Under the mains circuit board of our power supply, solder joints end only 2.0 mm above the earthed steel floor, and safety asks for 2.5 mm or insulation. Design that insulation, for the floor and for both sides beside the board.

In mm, x from the case's left face, y from its front, z from its underside. The floor's top is z 0.8. The left wall's inner face is x 0.8; a lip of the cover comes down inside it to z 30.5. On the right, the floor's upturned edge has its inner face at x 66.3. Inside bends have 0.8 radius. The fan bay ends at y 30, and mains parts reach to about y 150. Three standoffs, 5.6 in diameter, rise from the floor at x/y 5.6/47.5, 40.3/59.5 and 24.9/141.4. A moving latch spring lies along the right wall up to y 68, above z 24.6. V-0 material; 300,000 pieces a year.

A film replaces the missing air gap: polycarbonate V0, 0.25 thick. It is cut flat on a steel-rule die and folded warm over a form into a trough.

It runs from y 30, where the fan bay ends, to y 152, just past the mains parts. The left side rises to z 30, half a millimetre under the cover's lip, so closing the case cannot crumple it. The right side rises to z 35. As far as y 70 it is cut down to z 23.5, which leaves 1.1 below the latch spring.

The folds have an outside radius of 0.8, so the film beds into the case's bends. Three holes of 6.2 mm pass the standoffs with 0.3 all round. They also locate the film, and the board above traps it, so it needs no glue.

CAD program (CadQuery, mm):

```python
"""Liner. Insulating film under the board and up both walls."""

import cadquery as cq

WIDTH = 68
HEIGHT = 39
T, R = 0.8, 0.8  # sheet and inside bend radius
GAP = 0.1  # between nested walls
INNER_X = WIDTH - T - GAP  # outside of the flanges that stand behind the right wall
FAN_BAY = (42.6, 30)
BOARD_Z = 4
BARRIER_Y = 141.4  # between the mains side and the output
POSTS = [(5.6, 47.5), (40.3, 59.5), (24.9, BARRIER_Y), (7.5, 180), (61, 180)]
POST_D = 5.6
LINER_T, LINER_END, LINER_TOPS, LINER_NOTCH = 0.25, 152, (30, 35), (70, 23.5)  # the notch clears the latch

left, right, floor = T, INNER_X - T, T  # outer faces of the film
liner = (
    cq.Workplane("XZ", origin=(0, LINER_END, 0))
    .polyline([
        (left, LINER_TOPS[0]),
        (left, floor),
        (right, floor),
        (right, LINER_TOPS[1]),
        (right - LINER_T, LINER_TOPS[1]),
        (right - LINER_T, floor + LINER_T),
        (left + LINER_T, floor + LINER_T),
        (left + LINER_T, LINER_TOPS[0]),
    ])
    .close()
    .extrude(LINER_END - FAN_BAY[1])
)
liner = liner.faces("|Z").faces(">Z[1]").edges("|Y").fillet(R - LINER_T)
liner = liner.faces("<Z").edges("|Y").fillet(R)

notch = cq.Workplane("XY", origin=(right - T, 0, LINER_NOTCH[1])).box(
    WIDTH - right + T, LINER_NOTCH[0], HEIGHT - LINER_NOTCH[1], centered=False
)
posts = (
    cq.Workplane("XY")
    .pushPoints([(x, y) for x, y in POSTS if y < LINER_END])
    .circle(POST_D / 2 + 0.3)
    .extrude(BOARD_Z)
)

result = liner.cut(notch).cut(posts)
```
